A pneumatic knife is latched into its machine by a ring on its barrel. z = 0 is the ring's rear end, forward positive.

- Barrel: 40 g6 outside. It has M3 threads at 60 degrees to either side of the front, repeated every 9.5 mm, so that the height can be chosen.
- The ring's M3 screws lie at z = 5.5.
- Latch: the machine takes two 3 mm pins at z = 22, at 90 degrees to either side of the front, 50 mm across their ends. Whatever carries them must be within 46 mm across there and no more than 9 mm wide.
- Thrust: 314 N along the barrel when the knife stalls at 8 bar, shared by both pins.
- Frequent head changes.
- Yearly need: 200.

Between the 40 mm barrel and the 46 mm limit there is at most 3 mm of metal, too little to hold a pressed pin. Each peg is therefore one piece with its lug, with a 0.5 mm radius at its root.

Each peg carries 157 N. Taken at its very tip, 2.5 mm out, that is 393 N mm on 2.65 mm³, or 148 MPa: reason enough for 42CrMo4.

The blank is turned from tube, bored 40.1 mm to slide on the barrel, with a band 46 mm across and 11 mm long. Above the band everything but two 8 mm lugs is milled away, and the pegs are milled round. The lugs end at z = 25.

Two 3.1 mm holes, with shallow flat seats for the heads, take the M3 screws. Each screw carries 157 N in shear, about 31 MPa. Moving the ring needs only those two.

CAD program (OpenSCAD, mm):

```openscad
// Air ring.

$fn = 192;
eps = 0.01;

COUNTERBORE_D = 6;  // for an M3 head
PIN_D = 3;  // bayonet pins of the host's holder
PIN_SPAN = 50;
RING_BORE = 40.1;
RING_L = 11;
LUG_SPAN = 45;
LUG_W = 8;
LUG_TOP = 25;
PEG_Z = 22;
PEG_ROOT = 0.5;
AIR_RING_D = 46;
AIR_RING_ANGLES = [-60, 60];
AIR_LUGS = [-90, 90];
CHAMFER = 0.5;
SCREW_D = 3.1;

// Turns +x away from the barrel's axis, so many degrees from the front toward +x.
module outward(angle) {
    rotate([0, 0, angle - 90]) children();
}

module ring_section(d) {
    polygon([
        [RING_BORE / 2 + CHAMFER, 0],
        [d / 2 - CHAMFER, 0],
        [d / 2, CHAMFER],
        [d / 2, RING_L + 1],
        [PIN_SPAN / 2, RING_L + 1],
        [PIN_SPAN / 2, LUG_TOP],
        [RING_BORE / 2, LUG_TOP],
        [RING_BORE / 2, CHAMFER]
    ]);
}

// A bayonet pin along z, with a radius at its root.
module peg(length) {
    r = PIN_D / 2;
    rotate_extrude()
        polygon(concat(
            [[0, -eps], [r + PEG_ROOT, -eps]],
            [for (a = [270:-7.5:180])
                [r + PEG_ROOT + PEG_ROOT * cos(a), PEG_ROOT + PEG_ROOT * sin(a)]],
            [[r, length], [0, length]]
        ));
}

// What is cut away around the peg, in front of the lug's flat.
module waste() {
    depth = 5;
    translate([LUG_SPAN / 2, 0, 0])
        difference() {
            translate([0, 0, RING_L])
                rotate([90, 0, 0])
                    linear_extrude(2 * LUG_W, center = true)
                        polygon(concat(
                            [for (a = [180:7.5:270])
                                [PEG_ROOT + PEG_ROOT * cos(a), PEG_ROOT + PEG_ROOT * sin(a)]],
                            [[depth, 0], [depth, LUG_TOP], [0, LUG_TOP]]
                        ));
            translate([0, 0, PEG_Z])
                rotate([0, 90, 0])
                    peg(depth + eps);
        }
}

// A counterbored screw hole from the outside into the bore.
module ring_screw(d) {
    translate([d / 2, 0, RING_L / 2])
        rotate([0, -90, 0]) {
            cylinder(d = SCREW_D, h = d / 2 - 19);
            translate([0, 0, -2])
                cylinder(d = COUNTERBORE_D, h = 2 + 0.3);
        }
}

module ring(d, lugs, screws) {
    difference() {
        rotate_extrude() ring_section(d);

        // Only the lugs stand above the ring.
        translate([0, 0, RING_L])
            linear_extrude(LUG_TOP)
                difference() {
                    circle(d);
                    for (angle = lugs)
                        outward(angle)
                            translate([LUG_SPAN / 2, 0])
                                square([10, LUG_W], center = true);
                }

        for (angle = lugs)
            outward(angle) waste();

        for (angle = screws)
            outward(angle) ring_screw(d);
    }
}

ring(AIR_RING_D, AIR_LUGS, AIR_RING_ANGLES);
```
